When a robot joint motor gets hot, its aluminium body loosens its grip on a steel bearing, 72 mm outside and 9 wide, whose outer ring has an inner diameter of 67.6. Something must keep that outer ring on its shoulder against about 40 N along the axis. The ring stands 0.25 mm proud of the floor around it, or 0.10 if it is the narrowest allowed. Six M2 threads lie in the floor on a 76 mm circle, bosses limit the room to Ø82, and a Ø71 disc turns 2.95 mm above the bearing's face; 500 a year are needed.

A flat ring does this job, laser cut from 1 mm stainless sheet and tumbled. It needs no tool and no coating.

Its inner diameter is 69, so it covers the bearing's outer ring by 1.5 mm all round and stays clear of the shields and the turning inner ring. Its outside is 80.6, which leaves 0.7 to the bosses and 1.1 of metal outside the screw holes.

The ring lies on the bearing and not on the floor. The screws therefore always pull against the bearing, even when it is the narrowest and stands only 0.10 proud. Holes of 2.4 give the M2 screws 0.2 of play a side.

At 1 mm thick it passes under the turning disc with 1.95 to spare. The screw heads stand higher but lie outside the disc's edge.

The model, in OpenSCAD:

```openscad
// Retainer.

$fn = 360;

retainer_id = 69;
retainer_od = 80.6;
retainer_t = 1;
retainer_pcd = 76;
retainer_hole = 2.4;
retainer_screws = 6;
retainer_angle = 30;
eps = 0.01;

module annulus(inner_d, outer_d) {
    difference() {
        circle(d = outer_d);
        circle(d = inner_d);
    }
}

module retainer() {
    difference() {
        linear_extrude(retainer_t)
            annulus(retainer_id, retainer_od);
        for (i = [0 : retainer_screws - 1])
            rotate([0, 0, retainer_angle + i * 360 / retainer_screws])
                translate([retainer_pcd / 2, 0, -eps])
                    cylinder(d = retainer_hole, h = retainer_t + 2 * eps, $fn = 96);
    }
}

retainer();
```
